On the side wall of a laboratory instrument, a soft upright drip chamber, 17 mm across and about 60 mm long, is pushed in by hand from the side and must stay there while a level sensor watches it. The wall is flat, 4 mm thick, and can take screws and a cable hole where the holder wants them; the sensor is a cylinder 8 mm in diameter and 7.8 mm long that must stand square to the wall and look at the middle of the chamber from close up. The holder sees thumb pressure of perhaps 20 N and is wiped with disinfectant. Make 150 a year.

A fork open to the side lets the chamber go in without threading its tubes. The slot is 18 mm wide at its floor and narrows to about 16.3 mm behind the rounded lips. The soft chamber squeezes past and rests behind them. The arms are thick and don't need to flex.

The fork is 62 mm high, so it keeps the chamber upright along its whole length, and it stands 28 mm out from the wall. Its floor is 8 mm thick, 0.2 mm more than the sensor's length, so the sensor is glued into an 8.1 mm bore through the middle with its face flush with the slot. Sintering can leave that bore 0.3 mm too small, and paint narrows it further, so it is drilled out to 8.1 mm after painting.

Two countersunk M4 screws, 48 mm apart above and below the sensor, go in through the slot and stay below its floor.

Sintered PA12 needs no tool at this volume, and paint closes its surface for wiping.

The part in CadQuery (millimetres):

```python
"""Left drip holder. It lies against the wall at z = 0 and stands out along z; y is up, and the origin is at the sensor's axis."""

import cadquery as cq

DRIP_LEFT = (124, 327, 48, 62)
DRIP_OUT = 28

CLEARANCE = {2: 2.4, 3: 3.4, 4: 4.5, 5: 5.5, 6: 6.6, 8: 9}
SINK = {3: 6.8, 4: 9, 5: 11.2}  # ISO 10642

size = DRIP_LEFT
slot = 18

width, height = size[2:]
half = [(width / 2, 0), (width / 2, DRIP_OUT), (slot / 2 - 1, DRIP_OUT), (slot / 2, 8)]

part = (
    cq.Workplane("XZ")
    .polyline([*half, *[(-x, z) for x, z in reversed(half)]])
    .close()
    .extrude(height / 2, both=True)
)
part = part.edges("|Y and >Z and (<X or >X)").fillet(6)
part = part.edges(cq.selectors.BoxSelector((-slot / 2, -1, DRIP_OUT - 1), (slot / 2, 1, DRIP_OUT + 1))).fillet(3)
part = part.edges(cq.selectors.BoxSelector((-slot / 2 - 1, -1, 7), (slot / 2 + 1, 1, 9))).fillet(slot / 2 - 5.5)

result = (
    part.copyWorkplane(cq.Workplane("XY", origin=(0, 0, 8)))
    .pushPoints([(0, k * (height / 2 - 7)) for k in (-1, 1)])
    .cskHole(CLEARANCE[4], SINK[4], 90)
    .pushPoints([(0, 0)])
    .hole(8.1)
)
```
